Each speed controller on a farm drone has a green status light, which people beside the aircraft and above it must be able to see through an 18 x 36 mm window in the top of a painted aluminium cover. The part closes that window against rain and hose water. From the window's middle, the flat round it reaches 12 mm toward the cover's end, 17 mm the other way to the cooling fins, and 26 mm to each side; there are four to an aircraft, 8,000 a year.

A flat pane would show the light only from above. I make a shallow cap that stands 7 mm proud, so its sides glow as well. It is moulded in green polycarbonate, which is clear enough for a lamp and takes knocks from stones.

The cap is 24 x 50 mm, which just fits the flat beside the fins and leaves its rim outside the window all round. That 2 mm rim is glued to the cover, so no screw hole can leak.

Walls are 2 mm. The sides lean by 12 degrees and run into the top with a 2.5 mm radius; inside, the corners have 1 mm. The gate is in the edge, so its mark doesn't lift the glued face.

The model, in build123d:

```python
"""Lamp lens."""

import math
from build123d import *

DRAFT = 1
WALL = 2.5
LENS_SIZE = (24, 50, 7)
CUT = Mode.SUBTRACT


def oblong(plane, length, width, radius=0, at=((0, 0),)):
    with BuildSketch(plane) as sketch:
        with Locations(*at):
            RectangleRounded(length, width, radius) if radius else Rectangle(length, width)
    return sketch.sketch


def pad(sketch, height, draft=0, mode=Mode.ADD):
    """Extrudes a sketch to either side of its plane; with draft it narrows away from the plane."""
    if not draft:
        return extrude(sketch, height, mode=mode)
    solids = []
    for face in sketch.faces():
        plane = Plane(face.center(), z_dir=face.normal_at())
        solid = Solid.extrude_taper(plane.to_local_coords(face), (0, 0, abs(height)), draft)
        solids.append(plane.from_local_coords(solid if height > 0 else solid.mirror(Plane.XY)))
    return add(solids, mode=mode)


def tub(plane, length, width, radius, height, wall=WALL, draft=DRAFT, at=((0, 0),)):
    """A drafted shell whose open rim lies in the plane."""
    pad(oblong(plane, length, width, radius, at), height, draft)
    pad(oblong(plane, length - 2 * wall, width - 2 * wall, radius - wall, at), height - math.copysign(wall, height), draft, CUT)


def inside_corners(part):
    """The edges in which two faces meet in a notch."""
    normals = {}
    for face in part.faces():
        for edge in face.edges():
            normals.setdefault(edge, []).append(face.normal_at(edge @ 0.5))
    return ShapeList(edge for edge, pair in normals.items() if pair[0].cross(pair[-1]).dot(edge % 0.5) < -0.1)


length, width, height = LENS_SIZE
with BuildPart() as lens:
    tub(Plane.XY, length, width, 6, height, 2, 12)
    fillet(lens.edges().group_by(Axis.Z)[-1], 2.5)
    fillet(inside_corners(lens.part), 1)

result = lens.part
```
